- Front bumper of an 11.5 kg robotic mower that drives at 0.45 m/s. It moves straight back 7 mm when it meets something, and sensors elsewhere notice.
- Datum: ground under the middle of the drive axle; x forward, z up, mm.
- Carried by two sliders at y ±96: top face at z 103.5, front end at x 202, a 3.9 mm screw from below at x 195.
- Body cover above: lower edge at z 122, through (219, 0), (217, ±105), (204, ±172), (187, ±189), (160, ±197), (120, ±200).
- Housing behind: flat nose at x 171, underside at z 88, slider cover plates down to z 86.5.
- Tyres behind the ends: foremost point at x 120, y 150 to 197. The ends must not be driven into them.
- Worst knock: 1.2 J, anywhere along the front; the end buffers push back with about 430 N together.
- Must meet obstacles before the housing does, yet let grass through. Wet grass, sun, frost. 30,000 a year.

The bumper has to bend and recover, so I mould it in polypropylene with a 3 mm wall. It must be an impact copolymer, as the plain grade turns brittle in frost, with carbon black against the sun. Its lip stands 13 mm ahead of the body cover at the nose.

Two knocks shape the inside. Head-on, a rib butts on the front end of each slider, so the push does not go through the screws. At a corner, the load acts about 90 mm outside the slider and bends the end back toward the tyre. The end stops at x 134, which leaves 14 mm at rest and 7 mm after full travel straight back. In a corner knock the near slider runs back while the far one stays forward, and the bumper can turn on its two screws: beside the tyre the end then moves 7 × (197 + 96) / 192 = 10.7 mm, which leaves only about 3 mm for bending. A shelf up to 40 mm wide, a spine across it and a strut to each corner stiffen it, and its rear edge can bear on the housing's nose, 8 mm behind. As drawn, that is not enough. One end buffer takes about 0.3 J of the 1.2 J. Reckoned as a beam, the end gives about 1 mm per 100 N, so the other 0.9 J bends it by √(2 × 900 / 100) = 4.2 mm, into the tyre. The ends must stop at x 140 instead, which leaves 20 − 10.7 = 9.3 mm for bending.

Fourteen teeth at a pitch of 21 mm reach down to z 83. They lie lower than the housing and its plates, and grass passes between them. A rigid post at the outermost corner remains to be tested.

CAD program (FreeCAD, mm):

```python
"""Bumper."""

import math
import FreeCAD as App
import Part
from FreeCAD import Vector

WALL = 3  # the bumper's shelf and front
DRAFT = 1
LINES = [
    (219, 0),
    (219, 55),
    (217, 105),
    (213, 145),
    (204, 172),
    (187, 189),
    (160, 197),
    (120, 200),
    (72, 201),
    (18, 201),
    (-38, 201),
    (-92, 200),
    (-141, 195),
    (-190, 183),
    (-240, 170),
    (-288, 158),
    (-331, 146),
    (-357, 129),
    (-373, 103),
    (-380, 56),
    (-381, 0),
]
CREASES = (3, 16, 18)  # rows at which one spline of a feature line ends and the next begins
BUMPER_REACH = [13, 13, 13, 13, 14, 10, 6, 3]
BUMPER_TOP_Z, BUMPER_LIP_Z, BUMPER_HEM_Z, BUMPER_END_X = 120, 103, 95, 134
BUMPER_SHELF = [40, 40, 38.8, 36.5, 35, 30, 22, 16]  # how far its shelf reaches in under the body cover; knocked at a corner, it can bear on the housing's nose
BUMPER_SPINE, BUMPER_STRUT = (181, 115, 105), (208, 185, 96)  # x and y of the rib's outer end, z of its lower edge
TOOTH_PITCH, TOOTH_COUNT, TOOTH_Z = 21, 14, 83
PILOT = 3.1
BOSS = 8.6
KEEL_Z = 88
GUIDE_Y = 96
GUIDE_W = 16.6
GUIDE_TOP_Z = 104
SLIDER_NOSE_X = 202
SLIDER_SCREW_X = 195
SLIDER_W, SLIDER_H = GUIDE_W - 0.3, GUIDE_TOP_Z - KEEL_Z - 0.5  # acetal does not swell, and the play passes grit
UP = Vector(0, 0, 1)


def tan(degrees):
    return math.tan(math.radians(degrees))


def both_sides(rows):
    """Each row (x, y, ...) on the left and on the right."""
    return [(x, side * y, *rest) for x, y, *rest in rows for side in ((1, -1) if y else (1,))]


def post(at, d, root, tip, draft=DRAFT):
    """A drafted round along z, d across at its tip and wider toward its root."""
    h = abs(tip - root)
    return Part.makeCone(d / 2 + h * tan(draft), d / 2, h, Vector(at[0], at[1], root), Vector(0, 0, tip - root))


def lead_in(at, d, mouth, size=0.5):
    """The chamfer at the mouth of a hole that runs upward."""
    return post(at, d - 0.2, mouth - 0.1, mouth + size + 0.1, 45)


def pilots(places, mouth, deep, d=PILOT):
    """Chamfered holes, d across at the mouth, drafted where a screw forms its thread."""
    draft = 0.5
    return [post(at, d - 2 * deep * tan(draft), mouth - 0.1, mouth + deep, draft).fuse(lead_in(at, d, mouth)) for at in places]


def rectangle(length, width, z):
    """A rectangular wire centred on the z axis."""
    x, y = length / 2, width / 2
    return Part.makePolygon([Vector(-x, -y, z), Vector(x, -y, z), Vector(x, y, z), Vector(-x, y, z), Vector(-x, -y, z)])


def rib(a, b, t, root, tip, draft=0.5):
    """A drafted rib from a to b, t thick at its tip."""
    length, h = math.dist(a[:2], b[:2]), abs(tip - root)
    grow = h * tan(draft)
    wedge = Part.makeLoft([rectangle(length + 2 * grow, t + 2 * grow, root), rectangle(length, t, tip)], True, True)
    angle = math.degrees(math.atan2(b[1] - a[1], b[0] - a[0]))
    return wedge.rotated(Vector(0, 0, 0), UP, angle).translated(Vector((a[0] + b[0]) / 2, (a[1] + b[1]) / 2, 0))


def spline(points, start, end):
    """A cubic spline that passes the points at parameters 0, 1, 2, ... with the given end derivatives."""
    last = len(points) - 1
    inner = list(points)
    for _ in range(40):  # each sweep brings the poles at least twice as close
        for i, p in enumerate(points):
            before = inner[i - 1] if i > 0 else inner[1] - start * 2
            after = inner[i + 1] if i < last else inner[last - 1] + end * 2
            inner[i] = (p * 6 - before - after) * 0.25
    poles = [points[0], points[0] + start * (1 / 3), *inner[1:-1], points[-1] - end * (1 / 3), points[-1]]
    curve = Part.BSplineCurve()
    curve.buildFromPolesMultsKnots(poles, [4] + [1] * (last - 1) + [4], [float(k) for k in range(last + 1)], False, 3)
    return curve.toShape()


def ring(half):
    """The closed feature line through the left half's points and their mirror images, as six splines."""
    points = half + [Vector(p.x, -p.y, p.z) for p in half[-2:0:-1]]
    n = len(points)
    breaks = [-CREASES[0], *CREASES, *(n - k for k in CREASES[::-1])]
    heading = lambda k: (points[(k + 1) % n] - points[k - 1]) * 0.5
    return Part.Wire([spline([points[k % n] for k in range(a, b + 1)], heading(a % n), heading(b % n)) for a, b in zip(breaks, breaks[1:])])


def along(half):
    """The heading of a feature line at each of its points."""
    points = [Vector(half[1].x, -half[1].y, half[1].z), *half, Vector(half[-2].x, -half[-2].y, half[-2].z)]
    return [((b - p).normalize() + (p - a).normalize()).normalize() for a, p, b in zip(points, points[1:], points[2:])]


def shifted(half, inward=0.0, up=0.0):
    """A feature line moved inward in plan and upward; inward may be a list, one for each point."""
    each = inward if isinstance(inward, list) else [inward] * len(half)
    return [p + UP.cross(t).normalize() * i + UP * up for p, t, i in zip(half, along(half), each)]


HEM = [Vector(x, y, 0) for x, y in LINES]


def within(solids, body):
    return [s for solid in solids for s in solid.common(body).Solids]


def plan_line(inward, z):
    """The shell's hem in plan, moved inward and set at height z."""
    return shifted(HEM, inward, z)


def filled(*lines):
    return Part.makeLoft([ring(line) for line in lines], True, True)


def hoop(outer, inner):
    """The wall between the outer and the inner lines, open below and inside the shelf."""
    opening = filled(shifted(outer[0], 0, 1), shifted(inner[0], 0, -1))
    return filled(*outer[1:]).cut(filled(*inner[1:])).cut(opening)


def bumper_lines(depth):
    """Inner edge of the shelf, its outer edge, the lip and the hem."""
    reach, shelf = (rows + rows[-1:] * (len(LINES) - len(rows)) for rows in (BUMPER_REACH, BUMPER_SHELF))
    return (plan_line(shelf, BUMPER_TOP_Z - depth), plan_line(0.8 * depth, BUMPER_TOP_Z - depth), plan_line([0.3 + depth - r for r in reach], BUMPER_LIP_Z - depth / 3),
            plan_line([depth - r for r in reach], BUMPER_HEM_Z))


def bumper_body():
    """All that lies under the bumper's mid-wall; below the hem it gives the comb's teeth their rake."""
    _, top, lip, hem = bumper_lines(WALL / 2)
    return filled(top, lip, shifted(hem, 0, 0.6), shifted(hem, 9, TOOTH_Z - BUMPER_HEM_Z - 1))


def front():
    """All that lies ahead of the bumper's drafted ends."""
    low, high = BUMPER_HEM_Z - 15, BUMPER_TOP_Z + 10
    end_x = lambda z: BUMPER_END_X + (z - BUMPER_HEM_Z) * tan(DRAFT)
    corners = [(end_x(low), low), (300, low), (300, high), (end_x(high), high), (end_x(low), low)]
    return Part.Face(Part.makePolygon([Vector(x, -250, z) for x, z in corners])).extrude(Vector(0, 500, 0))


screws = both_sides([(SLIDER_SCREW_X, GUIDE_Y)])
body = bumper_body()
bumper = hoop(bumper_lines(0), bumper_lines(WALL)).common(front())
teeth = [(k - (TOOTH_COUNT - 1) / 2) * TOOTH_PITCH for k in range(TOOTH_COUNT)]
butts = [y for y in teeth if abs(abs(y) - GUIDE_Y) < SLIDER_W / 2]
bumper = bumper.multiFuse(within([rib((SLIDER_NOSE_X + 0.1 if y in butts else 206, y), (236, y), 2.2, BUMPER_TOP_Z, TOOTH_Z) for y in teeth], body))
# A spine under the shelf, and a strut from it to each corner, stiffen the ends against bending back toward the tyres
knees = both_sides([BUMPER_SPINE])
bumper = bumper.fuse(rib(*knees, 2, BUMPER_TOP_Z - 1, BUMPER_SPINE[2]))
bumper = bumper.multiFuse(within([rib(knee, corner, 2, BUMPER_TOP_Z, corner[2]) for knee, corner in zip(knees, both_sides([BUMPER_STRUT]))], body))
bumper = bumper.multiFuse([post(knee, WALL, BUMPER_TOP_Z - 1, BUMPER_STRUT[2], 0.5) for knee in knees])
# Two teeth butt on the sliders' noses and take a knock; gussets and bosses sit on the sliders
bumper = bumper.multiFuse([rib((SLIDER_SCREW_X + 2, y), (SLIDER_NOSE_X + 2, y), 2.2, BUMPER_TOP_Z - 1, KEEL_Z + SLIDER_H) for y in butts])
bumper = bumper.multiFuse([post(at, BOSS, BUMPER_TOP_Z - 1, KEEL_Z + SLIDER_H) for at in screws])
for pilot in pilots(screws, KEEL_Z + SLIDER_H, 14):
    bumper = bumper.cut(pilot)

result = bumper.removeSplitter()
Part.show(result)
```
